Thirteen rollers carry a gearbox shaft inside a fixed outer ring. They roll on both and need to survive heavy peaks without denting either at their ends. Positions are from the roller's centre.

- Outer raceway: 55.533 mm in diameter, flat for 4.6 mm each way, then a relief of 0.3 mm radius.
- Shaft: 37.5 mm, 58 to 64 HRC. The circle under the rollers is to be 37.533 mm, within a band of 0.016 mm that the raceway's error shares.
- Ribs on the outer ring: guiding faces 5.125 mm each way, reaching 1.52 mm inward from the raceway. End play 0.02 to 0.06 mm.
- Peak load on one roller: 14.4 kN. Contact pressure by ISO 76: 4.0 GPa at most.
- Splashed gear oil, up to 130 °C.
- Quantity: 1.3 million a year.

The raceway and the circle under the rollers fix the diameter at (55.533 − 37.533) / 2 = 9.0 mm. A length of 10.2 mm leaves 0.05 mm between the ribs, and the flat ends run against them.

I use 100Cr6, through-hardened. At 1.3 million a year, cold heading from wire beats turning, and it wants rounded corners that the die can fill. Corners of 0.6 mm leave 9.0 mm of bearing length, inside the 9.2 mm of flat raceway. At 14.4 kN the mean line pressure on the shaft peaks at about 4.0 GPa, which is right at the limit.

A plain cylinder would exceed that at its ends. So only the middle 5 mm is straight, and the last 2 mm each way falls 0.022 mm on a 90 mm radius. Some extra pressure remains where the crown begins, which has to be tested.

Grinding and honing finish the barrel. Sorting into groups of 0.002 mm keeps each set within the narrow band.

CAD program (CadQuery, mm):

```python
"""Roller. Straight in the middle and crowned toward the ends, about its centre."""

import math

import cadquery as cq

ROLLER_D = 9.0
ROLLER_L = 10.2  # bears on 9 of raceway, for a dynamic rating of 39 kN
ROLLER_CORNER = 0.6
CROWN_L = 2.0  # at each end of the bearing length
CROWN_R = 90.0  # falls 0.022 to the corner, which unloads the ends up to the static rating
CONTACT_L = ROLLER_L - 2 * ROLLER_CORNER
STRAIGHT_L = CONTACT_L - 2 * CROWN_L

r, end = ROLLER_D / 2, ROLLER_L / 2
# The corner's arc is tangent to the crown and to the end face
crown_angle = math.asin(CROWN_L / (CROWN_R - ROLLER_CORNER))
corner_x = r - CROWN_R + (CROWN_R - ROLLER_CORNER) * math.cos(crown_angle)
crown_end = (
    corner_x + ROLLER_CORNER * math.cos(crown_angle),
    end - ROLLER_CORNER + ROLLER_CORNER * math.sin(crown_angle),
)

half = (
    cq.Workplane("XZ")
    .lineTo(r, 0)
    .lineTo(r, STRAIGHT_L / 2)
    .tangentArcPoint(crown_end, relative=False)
    .tangentArcPoint((corner_x, end), relative=False)
    .lineTo(0, end)
    .close()
    .revolve(360, (0, 0, 0), (0, 1, 0))
)

result = half.mirror("XY", union=True)
```
